- Locks a folding arm to a frame plate at either end of its swing; worked by bare fingers.
- Heights are from the plate's underside. The plate is 2 mm thick, with a 7.1 mm round seat at each end of a slot 4.4 wide.
- Arm block: starts at 2.1, with a 7.1 mm hole up to 7.1. A self-locking M4 x 0.7 insert fills 8 to 18, and the way is free up to 23.
- A spring washer, 7.4 x 12 and 0.5 thick when flat, lies under the plate.
- Load: the rotor twists the arm about its pivot by up to 0.6 N m, and the lock sits 20 mm from that pivot.
- When released, it must travel along the slot with the arm and not drop out.
- Outdoors. 2,400 a year.

The twist comes to 0.6 N m / 20 mm = 30 N across the screw. A thread in a slot would hold this only by friction, so a plain 7 mm pilot takes it in shear and the thread just clamps.

The pilot is 6 mm long. It passes washer and plate and enters the block by 3.4 mm. Above it a 1.5 mm cone narrows to 4 mm and draws the arm over the seat as the screw goes in. A short relief lets the thread finish cleanly.

The M4 thread ends 22 mm above the knob, with 9.5 mm in the insert. Eleven turns lower the screw by 7.7 mm: the cone then clears the plate, the 4 mm thread fits the slot, and 5.8 mm still sits in the insert.

The knob is 12 mm across and 7 high, to suit fingers and cover the washer. On a smooth rim, wet fingers that pinch it with 40 N at a friction of 0.2 would give only 40 N x 0.2 x 12 mm = 96 N mm, about 0.1 N m, and a new self-locking M4 insert can drag by more. So the rim has a straight knurl of 0.8 mm pitch over the 6 mm between its chamfers: 47 grooves, 0.35 mm deep, and at most 12 mm across the crests. At a friction of about 0.5 the same pinch then gives 40 N x 0.5 x 12 mm = 240 N mm, or 0.24 N m. Self-locking M4 threads may drag by up to 0.9 N m when new, so the arm block's designer is asked to order the insert with a drag of at most 0.15 N m, which leaves 0.09 N m for clamping. Everything but the knurl is round, so it is turned and knurled from stainless 303 bar, which needs no coating on the sliding pilot.

The part in CadQuery (millimetres):

```python
"""Thumb screw, knob down; z = 0 is the knob's upper face, 0.5 below the plate's underside when the washer is flat.
Its coned pilot draws the arm over the seat, and passes the frame plate into the arm block as a shear pin, so the thread only clamps."""

import math

import cadquery as cq

LOCK_THREAD = 4
LOCK_PILOT_D = 7
LOCK_PILOT_L = 6
LOCK_CONE = 1.5
LOCK_RELIEF = 1.5
LOCK_L = 22
KNOB_D = 12
KNOB_H = 7
KNURL_GROOVES = 47  # 0.8 apart round the rim
KNURL_CUT = 0.5  # side of a square on edge, which cuts a groove 0.35 deep

r, pilot, thread, neck, tip = KNOB_D / 2, LOCK_PILOT_D / 2, LOCK_THREAD / 2, LOCK_PILOT_L + LOCK_CONE, LOCK_L
screw = (
    cq.Workplane("XZ")
    .polyline([(0, -KNOB_H), (r - 0.5, -KNOB_H), (r, 0.5 - KNOB_H), (r, -0.5), (r - 0.5, 0), (pilot, 0), (pilot, LOCK_PILOT_L), (thread, neck),
               (thread - 0.5, neck), (thread - 0.5, neck + LOCK_RELIEF), (thread, neck + LOCK_RELIEF), (thread, tip - 0.5), (thread - 0.5, tip), (0, tip)])
    .close()
    .revolve(360, (0, 0, 0), (0, 1, 0))
)

# straight knurl for wet fingers; it runs out in the chamfers
knurl = (
    cq.Workplane("XY")
    .polarArray(r, 180 / KNURL_GROOVES, 360, KNURL_GROOVES)
    .polygon(4, KNURL_CUT * math.sqrt(2))
    .extrude(-KNOB_H)
)

result = screw.cut(knurl)
```
